- Lines a blind hole in a servo's aluminium lid, where the top of a fixed gear pin is held. A hardened gear end also rubs against it.
- Datum: the lid's inner face; depth counts into the lid.
- Hole in the lid: 3.5 mm across, 1.9 mm deep, with a short lead-in.
- Pin: hardened steel, 1.99 mm, reaching 1.7 mm deep, 0.3 mm chamfer. The lid is lowered over it unseen and must come off again.
- Gear end: ring from 2 to 3.8 mm across, up to 352 rpm. It must not touch the lid.
- Side load from the pin at stall: about 140 N.
- 1,500 a year, in grease.

Hardened steel rubbing on aluminium would wear it, so the gear needs another face to run on. Brass C360 does that and turns easily.

The bush is 2 mm long in a 1.9 mm hole. It therefore stands 0.1 mm proud and keeps the gear off the lid. Its outside is 3.515 mm, a 0.015 mm press. It also spreads the pin's load: 140 N over 3.5 x 1.5 mm, the length in full contact, is 27 MPa on the aluminium.

The 2.00 mm bore leaves 0.01 mm for the pin, close enough to locate the lid and free enough to lift it off. Pressing closes the bore, so a sizing pin opens it again.

Both ends of the bore have a 0.3 mm countersink to catch the pin, and both outer edges a 0.1 mm chamfer. The bush can then go in either way up.

CAD program (build123d, mm):

```python
"""Pin bush, from its proud end: Z = 0 lies 0.1 mm outside the lid's inner face, and Z runs into the lid."""

from build123d import *

FIRM_PRESS = 0.015
NICK = 0.1
LEAD_IN = 0.3
CENTRE_PIN_D = 2
LID_BUSH_D = 3.5
LID_BUSH_L = 2
ON_TOP = (Align.CENTER, Align.CENTER, Align.MIN)


def mouth(part, z):
    """Edges of the openings in the flat face at that height."""
    return [edge for face in part.faces().filter_by(Plane.XY) if abs(face.center().Z - z) < 1e-6 for wire in face.inner_wires() for edge in wire.edges()]


d = LID_BUSH_D
length = LID_BUSH_L
bore = CENTRE_PIN_D
lead_in = LEAD_IN

with BuildPart() as sleeve:
    Cylinder((d + FIRM_PRESS) / 2, length, align=ON_TOP)
    chamfer(sleeve.edges().filter_by(GeomType.CIRCLE), NICK)
    Hole(bore / 2)
    chamfer(mouth(sleeve.part, 0) + mouth(sleeve.part, length), lead_in)

result = sleeve.part
```
